In a pin-tumbler lock, a sprung upper pin blocks the joint between the turning plug and the fixed body until the key lifts the lower pin level with it. This is the upper pin for the two shortest lower pins, 4.1 and 4.7 mm long.

Heights are above the plug's axis. The joint is at 6.3. The bore is 3.0 mm in the plug and 3.1 in the body. With no key, the lower pin's tip rests at -1.5; a key passing in lifts it to 2.35 at most. The spring, 2.8 mm in diameter with 14 coils of 0.25 wire, ends at 18.8 and must never be pressed solid. The lock's other stacks of two pins are at most 11.4 high, and this one should match, so that all springs press alike.

It slides dry at every use of the key. One goes into a lock on the reference code: 200,000 a year.

The length follows from the stack: 11.4 less the longer lower pin, 4.7, is 6.7 mm. With the 4.1 mm pin the stack is 0.6 lower, which the spring takes up.

At rest the pin stands from 3.2 to 9.9, or from 2.6 to 9.3, so it crosses the joint by at least 3 mm on either side. With the key passing, the stack's top rises to 13.75 and leaves the spring 5.05 mm, against 3.5 mm for its coils pressed solid.

I turn it from free-cutting brass C360 wire, which holds a close length and slides well in its bores. The diameter is 2.9 mm, 0.1 less than the plug's bore. Both ends are flat with 0.2 mm bevels. The bevels ease the pin across the joint, and being small they leave nearly the whole length to block it. The two ends are alike, so it can be loaded either way up.

The model, in OpenSCAD:

```openscad
// Long driver pin. z runs up from its lower end, not from the plug's axis.

$fn = 96;

PIN_D = 2.9;
DRIVER_EDGE = 0.2;
STACK = 11.4;
SHORT = 2;

function pin_length(depth) = 3.5 + 0.6 * depth;

depth = SHORT;

module driver_pin(length) {
    r = PIN_D / 2;
    rotate_extrude()
        polygon([
            [0, 0],
            [r - DRIVER_EDGE, 0],
            [r, DRIVER_EDGE],
            [r, length - DRIVER_EDGE],
            [r - DRIVER_EDGE, length],
            [0, length]
        ]);
}

driver_pin(STACK - pin_length(depth));
```
